What it does: closes the end of a robot's cabinet under a sloping desk, and carries two safety buttons.

- Datum: the cabinet's middle plane and the floor.
- It stands on a deck at 160 mm and fits between two long walls whose inner faces are 380 apart.
- Above, a 2 mm sheet lip ends at 830, in the same plane.
- Emergency stop on the middle at 740, brake release at 660. Both are 22 mm panel buttons with heads of 40 and 30 mm and a nut or contact block behind. The release is sunk 4 mm in a shroud.
- The stop button gets struck by hand; nothing else loads the wall.
- Dry or damp hall.
- 200 a year.

A struck stop button must not make the sheet flap, and the neighbours already help: the wall is held at the deck, both long walls and the lip. So a flat 2 mm sheet of DC01 will do, without folds. It is 380 mm wide and 670 high and fills the opening, with its top edge butting against the lip in one plane. The matching 2 mm makes that seam easy to weld and grind. Bare DC01 rusts in a damp hall, so the wall is painted with the cabinet once the seam is ground.

The buttons need two Ø22.4 holes on the middle line, 80 mm apart. Between the 40 and 30 mm heads that leaves 45 mm. An outstretched hand can span that, but the release is sunk in its shroud, so a flat hand that hits the stop doesn't press it. Laser cutting makes holes and outline in one go.

The model, in FreeCAD:

```python
"""End wall, drawn lying flat: x runs across from the cabinet's middle plane, y is the height over the floor, and z = 0 is the inner face."""

import FreeCAD as App
import Part
from FreeCAD import Vector

SHEET = 2
CABINET_W = 384
CABINET_FOOT = 160
DESK_Z = 870
DESK_LIP = 40
STOP_Z, RELEASE_Z, BUTTON_D = 740, 660, 22  # a stop button on each end wall, and the brakes' release under the desk

width = CABINET_W - 2 * SHEET
wall = Part.makeBox(width, DESK_Z - DESK_LIP - CABINET_FOOT, SHEET, Vector(-width / 2, CABINET_FOOT, 0))
for y in (STOP_Z, RELEASE_Z):
    wall = wall.cut(Part.makeCylinder(BUTTON_D / 2 + 0.2, SHEET + 2, Vector(0, y, -1)))  # IEC 60947-5-1, 22.3

result = wall
Part.show(result)
```
